- Lifts one corner of a 43 g toy quadcopter, turning clockwise seen from above.
- Datum: the rotor's axis, with z = 0 at the top face of the motor's housing; mm.
- Shaft: plain steel, 1.0 diameter, tip at z 4.2. The motor is backed up from below during fitting.
- Guard ring: bore radius 21.7, from z -1.9 to z 4.9. The blade tips should run within its height.
- Spokes below reach z 1.0 near the ring.
- Duty: 18 g of lift at 34,000 rpm, 11 g in hover at 26,500 rpm. Torque 0.8 mN m, 1.4 at worst when blocked.
- Strikes furniture often; pulled off and replaced by hand.
- An anticlockwise type is used beside it, and users must be able to tell them apart.
- Two per craft: 400,000 a year.

At 34,000 rpm each blade, about 0.075 g centred 11.5 mm out, pulls with 11 N. That is under 3 MPa at the blade's root. The hub's 1 mm wall also bends under it, so an overspeed test is due. Polypropylene is light and survives strikes; moulding from a gate in the hub fills both blades alike.

The tips reach radius 20, 1.7 mm inside the guard. The blade angle falls from 22 degrees at radius 10 to 12 at radius 19, which keeps the pitch near 26 mm. The edges are 0.6 mm thick so that they fill.

The shaft is pressed between three flats, 0.08 mm tight, which it crushes without stretching the boss. They must hold 1.4 mN m, or 2.8 N at the shaft's surface. The bore ends after 3.5 mm, so the shaft bottoms and the hub stays 0.7 mm above the housing. One raised dot on each blade marks the clockwise type.

The model, in build123d:

```python
"""Propeller A, the clockwise type; B is the anticlockwise one.
The part's z = 0 is the hub's underside, 0.7 above the brief's datum. MOTOR_Z, POD_TOP and HUB_Z are heights in the whole craft; the pod is the motor's housing."""

import math
from build123d import *

UP = (Align.CENTER, Align.CENTER, Align.MIN)
SHAFT_D, SHAFT_L = 1, 5
MOTOR_Z = 19.6
POD_TOP = MOTOR_Z + 0.8
DOT_D, DOT_H, DOT_PITCH, DOT_SUNK = 1.2, 0.3, 2, 0.45  # one dot on propeller A and on its pod's spoke, two for B
BLADE = ((2.6, 4, 32, 1.1), (6, 6, 27, 1), (10, 7.2, 22, 0.9), (14, 7.3, 17, 0.85), (17, 6.6, 14, 0.85), (19, 5, 12, 0.85), (20, 2.6, 11, 0.8))
BLADE_CAMBER, BLADE_Z = 0.04, 2.5
BLADE_EDGE = 0.6  # blunt enough to fill
HUB_R, HUB_Z, HUB_H, HUB_CONE_H = 3.5, POD_TOP + 0.7, 4.8, 2.7
HUB_BORE, HUB_GRIP, HUB_BOSS_R, HUB_WALL = SHAFT_D + 0.1, SHAFT_D - 0.08, 1.35, 1
HUB_BORE_L = MOTOR_Z + SHAFT_L - HUB_Z  # the shaft bottoms, which keeps the hub off the pod


def profile(outline, plane=Plane.XZ):
    """A sketch of lines and arcs: a pair of points in the outline is an arc through the first to the second."""
    with BuildSketch(plane) as sketch:
        with BuildLine():
            last = outline[0]
            for step in (*outline[1:], outline[0]):
                if isinstance(step[0], tuple):
                    ThreePointArc(last, *step)
                    last = step[1]
                elif step != last:
                    Line(last, step)
                    last = step
        make_face()
    return sketch.sketch


def revolved(outline, turn=360):
    """What an outline of (r, z) sweeps about z."""
    section = profile(outline)
    with BuildPart() as solid:
        revolve(section, Axis.Z, turn)
    return solid.part


def cap(r, z, height):
    """The arc of a ball's cap, from its rim at (r, z) to the axis."""
    ball = (r * r + height * height) / (2 * height)
    return (r / 2, z + height - ball + math.sqrt(ball * ball - r * r / 4)), (0, z + height)


def dot():
    """A raised dot, about the point of the face that it stands on."""
    return revolved([(0, -DOT_SUNK), (DOT_D / 2 + 0.05, -DOT_SUNK), (DOT_D / 2 - 0.2, DOT_H), (0, DOT_H)])


def blade_line(row, hand, side):
    """Points from the leading to the trailing edge on a blade section's upper (1) or lower (-1) face, or on its mean line (0)."""
    r, chord, angle, thickness = row
    c, s = math.cos(math.radians(angle)), math.sin(math.radians(angle))
    points = []
    for f, fullness in ((0, 0), (0.15, 0.8), (0.35, 1), (0.6, 0.85), (0.8, 0.55), (1, 0)):
        along, camber = chord * (0.5 - f), 4 * BLADE_CAMBER * chord * f * (1 - f)
        half = (BLADE_EDGE + (thickness / c - BLADE_EDGE) * fullness) / 2
        points.append(Vector(r, hand * (along * c - camber * s), BLADE_Z + along * s + camber * c + side * half))
    return points


def blade_curve(points):
    return Edge.make_spline(points, parameters=list(range(len(points))))


def hub_room():
    """The bore, whose three flats the shaft crushes without stretching the boss, and the ring that is cored out round that boss."""
    inner, roof = HUB_R - HUB_WALL, HUB_H - 0.5
    ring = revolved([(HUB_BOSS_R, 0), (inner + 0.03, 0), (inner - 0.04, roof), (HUB_BOSS_R + 0.08, roof + 0.7)])
    with BuildPart() as bore:
        with BuildSketch():
            Circle(HUB_BORE / 2)
            RegularPolygon(HUB_GRIP / 2, 3, major_radius=False, mode=Mode.INTERSECT)
        extrude(amount=HUB_BORE_L)
        Cone(HUB_BORE / 2 + 0.15, HUB_GRIP / 2 - 0.05, 0.35, align=UP)
    return [bore.part, ring]


hand = -1

sections = []
for row in BLADE:
    upper, lower = blade_line(row, hand, 1), blade_line(row, hand, -1)
    sections.append(Face(Wire([blade_curve(upper), Edge.make_line(upper[-1], lower[-1]), blade_curve(lower[::-1]), Edge.make_line(lower[0], upper[0])])))
tip, hollows = HUB_H + HUB_CONE_H, hub_room()
hub = profile([(0, 0), (HUB_R - 0.05, 0), (HUB_R, BLADE_Z), (HUB_R - 0.04, HUB_H - 0.4), ((HUB_R - 0.15, HUB_H), (HUB_R - 0.45, HUB_H + 0.35)), (0.6, tip - 0.22), cap(0.6, tip - 0.22, 0.22)])
root, out, mark = blade_line(BLADE[1], hand, 1)[2], blade_line(BLADE[2], hand, 1)[2], dot()
with BuildPart() as blade:
    loft(sections)
    with Locations(*[root + (out - root).normalized() * DOT_PITCH * n for n in range(2 if hand > 0 else 1)]):
        add(mark)
with BuildPart() as prop:
    revolve(hub, Axis.Z)
    with PolarLocations(0, 2):
        add(blade.part)
    add(hollows, mode=Mode.SUBTRACT)

result = prop.part
```
